A workbench stands on four screw feet, and each needs something to push against inside the hollow post above it. Positions are from the post's axis.

- The post is a channel of 1.5 mm steel. Two walls face each other with 32 mm between them. The third has its inner face 18.5 mm from the axis; the fourth side is open and ends 20 mm from the axis. Inside corners have a radius of 1.5 mm.
- The foot's M10 stud runs on the axis, in a weld nut 17 mm across flats and 8 mm high, with a 12.5 mm pilot collar. The nut must end flush with the post. The stud may reach up into the post.
- The foot pushes up with 1.5 kN on a levelled bench.
- The part is welded in before the post is painted.
- 8,000 a year.

The load is small but sits in the middle of an opening, so this is a bending problem. A flat plate of S235, 4 mm thick, spans the two facing walls.

It measures 31.6 x 37 mm. That leaves 0.2 mm at each facing wall, enough to drop in and still close enough to weld. Corners of 2 mm radius clear the bends of the post.

The nut sits below the plate, so the foot presses it against the plate and its weld isn't pulled. The 12.5 mm hole takes the nut's collar and lets the stud pass up.

Across the hole 24.5 mm of width remain. Taken as freely supported, the plate sees 750 N x 11.55 mm = 8,700 Nmm on 65 mm³, or 133 N/mm² against a yield of 235. A bench that rocks on two feet would double this, so levelling matters.

At 8,000 a year the plate is stamped, then tumbled to remove the burr.

CAD program (OpenSCAD, mm):

```openscad
// Foot plate.

$fn = 96;

THICK = 1.5;
PLATE = 4;
POST_W = 35;
POST_D = 40;
POST_PLAY = 0.4; // of the plate between the post's facing walls
NUT_M10 = [10, 17, 8, 12.5];
PLATE_W = POST_W - 2 * THICK - POST_PLAY;
PLATE_D = POST_D - 2 * THICK;
PLATE_CORNER = 2;

// Closes the end of a post and carries the foot's weld nut
module plate() {
    linear_extrude(PLATE)
        difference() {
            offset(r = PLATE_CORNER)
                square([PLATE_W - 2 * PLATE_CORNER, PLATE_D - 2 * PLATE_CORNER], center = true);
            circle(d = NUT_M10[3]);
        }
}

plate();
```
